The brass fingers of an earth contact lose some of their grip as they age and warm up. This part backs them, so that the plug's pin is still held firmly after years outdoors.

Distances are from the mouth of the contact:
- Contact: four fingers, 9 mm outside, with a groove 8.7 mm in diameter from 1.9 to 6.1 mm. The part is fitted over the mouth and must stay in the groove.
- A 7 mm pin moves each finger outwards by 0.1 mm.
- An insulating tube surrounds the contact, with a bore of 9.9 mm at the groove. The part must not touch it with the pin in.
- One per connector, 25,000 a year.

Only 0.6 mm lies between the groove and the tube on each side, so the spring has to be a thin band. I stamp it from 0.3 mm stainless 301 strip, which is springy and does not rust, and curl it.

It is 4 mm wide, to fill the 4.2 mm groove with a little play, and 8.7 mm inside. It covers 300° of the circle. It is curled 15° tighter than it sits, so it presses on the fingers from the start. The gap lets it open by a further 0.3 mm over the 9 mm mouth, which bends the strip to about 530 MPa, so hard strip closes again fully in the groove. The last 0.4 mm at each end is straight.

Outside it measures 9.3 mm, and 9.5 mm with the pin in, which leaves 0.2 mm to the tube all round.

The model, in OpenSCAD:

```openscad
// Earth spring, drawn as it sits in the groove; it is curled 15° tighter.
// Z points to the mouth of the contact, which lies at z = 6.

$fn = 96;

EARTH_PIN = 7;
FINGER_T = 1;
CLIP_W = 4;
CLIP_T = 0.3;
CLIP_ARC = 300;
CLIP_LEG = 0.4;
CLIP_GROOVE = 0.15;
pin = EARTH_PIN;

r_in = pin / 2 + FINGER_T - CLIP_GROOVE;
steps = ceil($fn * CLIP_ARC / 360);

// One side of the band: an arc with a straight, tangent leg at each end
function side(r) = [
    [r, -CLIP_LEG],
    for (i = [0 : steps])
        let (a = CLIP_ARC * i / steps)
        r * [cos(a), sin(a)],
    r * [cos(CLIP_ARC), sin(CLIP_ARC)]
        + CLIP_LEG * [-sin(CLIP_ARC), cos(CLIP_ARC)]
];

module band() {
    inner = side(r_in);
    outer = side(r_in + CLIP_T);
    linear_extrude(height = CLIP_W)
        polygon(concat(outer, [for (i = [len(inner) - 1 : -1 : 0]) inner[i]]));
}

band();
```
